A drone's clockwise rotor blade is too thick to mould in one go, so we want an inner piece over which the rest is moulded. It becomes part of the blade, and must bond to glass-filled nylon and share its load.

Measured from the pivot, the finished blade is:
- an eye 36 mm wide and 13 mm thick, with a 12 mm bore
- at 35 mm: chord 33, thickness 12
- at 120 mm: chord 92, thickness 8.5
- at 330 mm: chord 73, thickness 7.2
- at 470 mm: chord 58, thickness 5.5

It is thin enough beyond that. Pitch reaches 20 degrees at 120 mm. The piece must sit centred in the second mould while plastic flows round it at pressure. 600 a year.

The bond decides the material. The same PA6-GF30 as the outer layer fuses with it, shrinks alike and is as stiff, so the blade acts as one piece. It fuses only where the joint passes PA6's melting point of 220 °C. Melt at 280 °C meets a core at 20 °C at about 150 °C, so each core must go into the second mould dry and heated to about 170 °C, which brings the joint to 225 °C.

The core follows the blade's camber line and twist at 30 % of its thickness: 3.6 mm at the neck, 2.6 mm at 120 mm and about 1.7 mm at its end. The outer layer is then 4.2 mm on each face at the neck and 3 mm at 120 mm. It covers 12 to 64 % of the chord, where the blade is thickest, and stops 469 mm out.

Round the pivot it is a disc 28 mm wide and 4.4 mm thick, with the 12 mm bore through it.

Twenty-eight round pips of 3 mm, in pairs every 30 mm from 70 to 460 mm, rise to the blade's surface on both faces. The second mould closes on them and holds the thin core in the middle at each pair. The gate is at the eye.

Three more 3 mm pips hold the eye, evenly spaced 10 mm from the pivot and 13 mm high over both faces. Without them the disc can slide along the mould's 12 mm pin, and each bar more on one face than on the other pushes it with 50 N, up to 4.3 mm, until it lies bare at the blade's surface.

The pairs stand close because the core is soft when hot. At 170 °C the nylon keeps only about 3 GPa of stiffness, and each bar of difference would bend the core by 10 mm or more over a gap of 110 mm. The outer layer is 3 mm or less there, so a third of a bar could lay the core bare. Over 30 mm a bar bends it by 0.1 to 0.4 mm, and over the 60 mm of thicker neck by about 0.6 mm. The outer layer at the neck is about 2.4 mm at its thinnest, so it takes some 4 bar to lay the core bare.

The core's edges need holding too. From 100 to 310 mm, where it is widest, the two pips of a pair stand 26 mm apart, and elsewhere 19 mm. At 16 mm the rear edge would overhang them by up to 21 mm and bend by about 1 mm a bar, under less than 2 mm of outer layer. The last pair is 9 mm from the core's end, because an end that reaches 29 mm past its pips bends by about 7 mm a bar.

CAD program (FreeCAD, mm):

```python
"""Clockwise core."""

import math
import FreeCAD as App
import Part
from FreeCAD import Vector

UP = Vector(0, 0, 1)
PIVOT_D = 12
ROOT_R = 18
ROOT_T = 13
BLADE = [  # from the pivot: x, leading edge, chord, thickness, pitch, rise
    (8, 14, 28, 12, 0, 0), (35, 16, 33, 12, 5, 0), (70, 20, 58, 10, 15, 0), (120, 24, 92, 8.5, 20, 0), (200, 24, 87, 8, 16, 1),
    (330, 22, 73, 7.2, 12, 2), (470, 19, 58, 5.5, 9, 3), (585, 16, 46, 3, 7, 4), (630, 5, 32, 2, 6, 4)]
BLADE_EDGE, BLADE_SECTIONS, FOIL_STATIONS = 1, 28, (1, 0.8, 0.6, 0.4, 0.22, 0.1, 0.03, 0)
CORE_SHARE, CORE_SECTIONS, CORE_STATIONS, CORE_EYE = 0.3, 21, (0.64, 0.46, 0.28, 0.12), (14, 4.4)  # share of the thickness
CORE_PIP_D, CORE_EYE_PIPS = 3, (10, 3)  # pips centre the core in the second mould; at the eye: distance from the pivot, count
CORE_PIPS = [(x, y) for x in range(70, 461, 30) for y in (-20 if 70 < x < 320 else -13, 6)]  # further apart where the core is wide


def cos(angle):
    return math.cos(math.radians(angle))


def tan(angle):
    return math.tan(math.radians(angle))


def turned(profile):
    """A solid about z from its half section (radius, z)."""
    points = [Vector(r, 0, z) for r, z in profile]
    return Part.Face(Part.makePolygon([*points, points[0]])).revolve(Vector(0, 0, 0), UP, 360)


def foil_point(row, station, face):
    """A point of a cambered NACA four-digit section; face is 1 above, -1 below, 0 on the camber line."""
    x, lead, chord, thickness, pitch, rise = row
    u = station
    half = 5 * (thickness - BLADE_EDGE) * (0.2969 * math.sqrt(u) - 0.126 * u - 0.3516 * u ** 2 + 0.2843 * u ** 3 - 0.1036 * u ** 4) + BLADE_EDGE / 2
    camber = 0.018 * min(pitch, 8) * chord * u * (1 - u)
    y = lead - u * chord * cos(pitch)
    return Vector(x, y, rise + y * tan(pitch) + camber + face * half)


def blade_rows():
    """Sections at even steps, on curves that pass through the rows of BLADE and never overshoot them."""
    rates = [[(v - u) / (b[0] - a[0]) for u, v in zip(a, b)] for a, b in zip(BLADE, BLADE[1:])]
    slopes = [rates[0], *([2 * p * q / (p + q) if p * q > 0 else 0 for p, q in zip(a, b)] for a, b in zip(rates, rates[1:])), rates[-1]]
    for i in range(BLADE_SECTIONS):
        x = BLADE[0][0] + (BLADE[-1][0] - BLADE[0][0]) * i / (BLADE_SECTIONS - 1)
        k = sum(row[0] < x for row in BLADE[1:-1])
        h = BLADE[k + 1][0] - BLADE[k][0]
        t = (x - BLADE[k][0]) / h
        yield [(1 + 2 * t) * (1 - t) ** 2 * a + t * (1 - t) ** 2 * h * p + t * t * (3 - 2 * t) * b + t * t * (t - 1) * h * q
               for a, b, p, q in zip(BLADE[k], BLADE[k + 1], slopes[k], slopes[k + 1])]


def spline(points):
    curve = Part.BSplineCurve()
    curve.interpolate(Points=points, Parameters=[float(i) for i in range(len(points))])
    return curve.toShape()


def foil(rows, faces):
    """A loft through sections; faces(row) gives the points of a section's upper and lower side."""
    wires = []
    for row in rows:
        upper, lower = faces(row)
        wires.append(Part.Wire([
            spline(upper),
            Part.LineSegment(upper[-1], lower[-1]).toShape(),
            spline(lower),
            Part.LineSegment(lower[0], upper[0]).toShape()]))
    return Part.makeLoft(wires, True, False, False, 8)


def blade_eye(radius, thickness):
    half = thickness / 2
    return turned([(0, -half), (radius - half * tan(1), -half), (radius, 0), (radius - half * tan(1), half), (0, half)])


def blade_body():
    """Solid, and a tenth of its chord thick: 22 N m a radian to three quarters of the radius, and free of flutter to 2400 rpm when moist."""
    body = foil(blade_rows(), lambda row: [[foil_point(row, u, face) for u in FOIL_STATIONS] for face in (1, -1)])
    pivot_bore = Part.makeCylinder(PIVOT_D / 2, ROOT_T, Vector(0, 0, -ROOT_T / 2))
    return body.fuse(blade_eye(ROOT_R, ROOT_T)).cut(pivot_bore)


def core_room():
    room = foil(list(blade_rows())[:CORE_SECTIONS],
                lambda row: [[foil_point(row, u, 0) + Vector(0, 0, face * CORE_SHARE * row[3] / 2) for u in CORE_STATIONS] for face in (1, -1)])
    distance, count = CORE_EYE_PIPS
    eye_pips = [(distance * cos(360 * i / count), distance * math.sin(2 * math.pi * i / count)) for i in range(count)]
    pips = [Part.makeCylinder(CORE_PIP_D / 2, 3 * ROOT_T, Vector(x, y, -3 * ROOT_T / 2)) for x, y in CORE_PIPS + eye_pips]
    return room.fuse(blade_eye(*CORE_EYE)).multiFuse(pips)


def make_ccw_core():
    return core_room().common(blade_body())


piece = make_ccw_core()

result = piece.mirror(Vector(0, 0, 0), Vector(0, 1, 0))
Part.show(result)
```
